An operator opens and shuts a jack's release valve with the fingers. Design what they turn.

The valve's stem is 9.95 mm across and stands 34 mm out of its boss. Distances count from the boss's face with the valve shut. A 3 mm hole crosses the stem at 24 mm. Closing against full pressure takes about 1.3 Nm, and opening moves the stem outwards 1 mm a turn.

The jack's flange and a screw head lie close below. Keep within 26 mm diameter between 18 and 30 mm from the face, and within 32 mm beyond that. Leave the first 15 mm free. Hands are oily and dusty. 150 a year.

Fingers need diameter, and the room allows it only beyond 30 mm. So the knob is a 31 mm disc, 10 mm thick, on a 16 mm hub that reaches back to 18 mm. On the disc, 1.3 Nm is a pair of 42 N forces; on the hub alone it would be about 81 N.

A blind 10 mm bore, 17 mm deep, takes the stem with 1 mm to spare at its end and leaves the front face closed. A 3 mm cross hole, 6 mm from the hub's end, meets the one in the stem. A spring pin through both carries the torque in either direction.

Turned from 6061 aluminium: light, clean to touch and proof against oil. The rims are chamfered 0.8 mm for the fingers.

A smooth disc slips in oily hands: at a friction of about 0.2, 42 N takes a pinch of 210 N, and fingers give about 100 N. So eight flutes are milled across the rim, 2 mm deep with an 8 mm cutter and with their edges broken, and the fingers push against their sides. Halfway down a flute, 1.3 Nm is a pair of 45 N forces. With a pinch of 100 N that takes a side leaning 13° from the rim, and the flute's leans 46° there.

The model, in OpenSCAD:

```openscad
// Release knob; z = 0 is the hub's end, 18 mm from the boss's face with the valve shut.

$fn = 96;

STEM_D = 10;
STEM_OUT = 34;
KNOB_D = 31;
KNOB_T = 10;
HUB_D = 16;
HUB_L = 12;
HUB_AT = 18;
KNOB_PIN = 6;

// for oily fingers; their edges are broken after milling
FLUTES = 8;
FLUTE_D = 8;
FLUTE_DEPTH = 2;

top = HUB_L + KNOB_T;
bore_depth = STEM_OUT - HUB_AT + 1;

// Length of a 118 degree point.
function drill_point(d) = d / 2 / tan(59);

// Revolves an outline of [diameter, z] about the z axis.
module turn(outline) {
    rotate_extrude()
        polygon([for (p = outline) [p[0] / 2, p[1]]]);
}

module piece() {
    turn([
        [0, 0], [HUB_D - 1, 0], [HUB_D, 0.5], [HUB_D, HUB_L],
        [KNOB_D - 1.6, HUB_L], [KNOB_D, HUB_L + 0.8],
        [KNOB_D, top - 0.8], [KNOB_D - 1.6, top], [0, top]
    ]);
}

module bore() {
    turn([
        [0, -0.5], [STEM_D, -0.5], [STEM_D, bore_depth],
        [0, bore_depth + drill_point(STEM_D)]
    ]);
}

module pin_hole() {
    translate([0, 0, KNOB_PIN])
        rotate([0, 90, 0])
            cylinder(h = 2 * HUB_D, d = 3, center = true);
}

module flutes() {
    for (i = [0 : FLUTES - 1])
        rotate([0, 0, i * 360 / FLUTES])
            translate([KNOB_D / 2 - FLUTE_DEPTH + FLUTE_D / 2, 0, HUB_L - 1])
                cylinder(h = KNOB_T + 2, d = FLUTE_D);
}

difference() {
    piece();
    bore();
    pin_hole();
    flutes();
}
```
